This cross-member ties together the front of a small underwater vehicle used in fresh and salt water. Heights are from the vehicle's underside and widths from its centre plane. It carries a 114.3 mm hull at 246 mm, whose collars leave an 11 mm gap, and an 88.9 mm pod at 119 mm, which is slid through it. Two 8 mm decks lie at 202 mm, with notches from their inner edges, 10.4 mm wide to 60 mm out. M5 hold-down screws descend at ±72 mm, with tips at 170 mm. An 8 mm wide key below the hull spans heights 180.4 to 188.4 mm. A 2 mm thick skid, 140 mm wide inside and with sides 44 mm high here, takes M5 screws at 16 and 36 mm. A 55 mm gripper tube crosses at 45°, its bow end to port and rising 10°, centred 124 mm to starboard and 145 mm high. The hull brings 410 N sideways, 235 N upward and 1,000 N aft. 40 are needed a year.

All the interfaces lie in one plane, so this can be a flat plate. I rout it from 10 mm HDPE, which does not corrode and weighs almost nothing in water. Ten millimetres fits both the 11 mm collar gap and the decks' notches.

Horns at ±58 mm rise to 220 mm through the decks, so the seat holds the hull sideways as well as from below. The pod's hole is 89.3 mm with a 0.6 mm lead-in, so the pod slides. The key's notch is 8.3 mm wide, with relieved corners because a router cannot cut them square.

The hold-down screws pull on cross dowels in 10.2 mm holes, not on plastic threads: the 410 N sideways drives the hull up the slope at the horns' tips with about 410 x 26 / 50.9 = 209 N, which adds to the 235 N upward and makes 222 N a screw. Over 10 x 10 mm less the screw's 6 mm hole, 72 mm², that is 3.1 MPa, well below HDPE's yield of some 25 MPa. The lightly loaded skid screws go into threads 16 mm deep in the edges. The starboard edge is hollowed round the gripper tube. Three windows pierce the plate.

The part in build123d (millimetres):

```python
"""Front frame. The plate lies flat: y is the height above the vehicle's underside, +x is port and +z faces the bow."""

from build123d import *

PITCH = {2: 0.4, 3: 0.5, 4: 0.7, 5: 0.8, 10: 1.5}
DECK_Z = 202
DECK_OUT = 84
FRAME_T = 10
FRAME_LEAD = 0.6
ARCH_BOLT_X = 72
HULL_KEY = (27, 8, 8)
HULL_KEY_PLAY = 0.3
ROUTER_RELIEF = 3.2  # in the corners of the key's notch
HORN_X = 58
HORN_Z = 220
DOWEL_Z, DOWEL_HOLE, BOLT_HOLE, BOLT_HOLE_L = DECK_Z - 25, 10.2, 6, 37  # for M5 cross dowels, 10 x 10
SKID_W = 144
SKID_T = 2
SKID_BOLT_Z = (16, 36)
HULL_Z = 246
HULL_D = 114.3
HULL_KEYWAY_R = HULL_D / 2 + 0.2  # the keyways' floor, just clear of the tube's wall
HULL_KEY_Z = HULL_Z - HULL_KEYWAY_R - HULL_KEY_PLAY
POD_Z = 119
POD_D = 88.9
POD_PLAY = 0.4


def at(origin, z_dir, x_dir=None):
    return Plane(origin, x_dir=x_dir, z_dir=z_dir).location


def flipped(points):
    return [(-x, *rest) for x, *rest in reversed(points)]


def outline(points, plane=Plane.XY):
    """A polygon; a third number rounds its corner."""
    with BuildSketch(plane) as sketch:
        Polygon(*[p[:2] for p in points], align=None)
        for x, y, radius in (p for p in points if len(p) > 2):
            fillet(sketch.vertices().sort_by_distance((x, y, 0))[0], radius)
    return sketch.sketch


def bore(d, depth):
    Cylinder(d / 2, depth, align=(Align.CENTER, Align.CENTER, Align.MAX), mode=Mode.SUBTRACT)


def tapped(size, depth):
    bore(size, depth)
    bore(size - PITCH[size], depth + 3 * PITCH[size])


def horns():
    """Corners of a frame's top edge, from starboard to port."""
    port = [(HORN_X, HORN_Z, 2), (HORN_X, DECK_Z, 3.2)]
    return flipped(port) + port


def key_notch():
    """The notch for the hull's key, from its floor up into the seat, with relieved corners."""
    half, floor, inset = (HULL_KEY[2] + HULL_KEY_PLAY) / 2, HULL_KEY_Z - HULL_KEY[1], ROUTER_RELIEF / 3
    with BuildSketch() as notch:
        with Locations((0, floor)):
            Rectangle(2 * half, HULL_KEY[1] + 5, align=(Align.CENTER, Align.MIN))
        with Locations((inset - half, floor + inset), (half - inset, floor + inset)):
            Circle(ROUTER_RELIEF / 2)
    return notch.sketch


def hull_seat():
    """Cuts the hull's seat between a frame's horns, the key's notch, and the holes for the hold-down screws and their cross dowels."""
    with Locations((0, HULL_Z, FRAME_T / 2)):
        bore(HULL_D, FRAME_T)
    extrude(key_notch(), FRAME_T / 2, both=True, mode=Mode.SUBTRACT)
    for side in (-1, 1):
        with Locations((side * ARCH_BOLT_X, DOWEL_Z, FRAME_T / 2)):
            bore(DOWEL_HOLE, FRAME_T)
        with Locations(at((side * ARCH_BOLT_X, DECK_Z, 0), (0, 1, 0))):
            bore(BOLT_HOLE, BOLT_HOLE_L)


def pod_seat(d):
    with Locations((0, POD_Z, FRAME_T / 2)):
        CounterSinkHole(d / 2, d / 2 + FRAME_LEAD, FRAME_T, counter_sink_angle=90)


cheek = SKID_W / 2 - SKID_T
foot = [(cheek, 46), (cheek, SKID_T + 3), (cheek - 3, SKID_T)]
port = [(DECK_OUT + 16, DECK_Z, 3), (104, 160, 20), (cheek + 2, 52), *foot]
starboard = [(-82, 47.5, 2), (-110, 104, 6), (-120, 112, 2), (-100, 114, 20), (-80, 123, 20), (-74, 150, 20), (-DECK_OUT - 1, 174, 15), (-DECK_OUT - 1, DECK_Z, 1)]
with BuildPart() as frame:
    extrude(outline(port + flipped(foot)[:-1] + [(-cheek, 47.5, 3.3)] + starboard + horns()), FRAME_T / 2, both=True)
    for window in ([(59, 158, 3.5), (78, 158, 3.5), (63, 96, 3.5), (56, 110, 3.5)], [(-87, 107, 3.5), (-70, 113, 3.5), (-78, 78, 3.5)],
                   [(-58, 89, 3.5), (-39, 88, 3.5), (-51, 112, 3.5), (-60, 112, 3.5)]):
        extrude(outline(window), FRAME_T / 2, both=True, mode=Mode.SUBTRACT)
    hull_seat()
    pod_seat(POD_D + POD_PLAY)
    with Locations(*[at((side * cheek, z, 0), (side, 0, 0)) for side in (-1, 1) for z in SKID_BOLT_Z]):
        tapped(5, 16)

result = frame.part
```
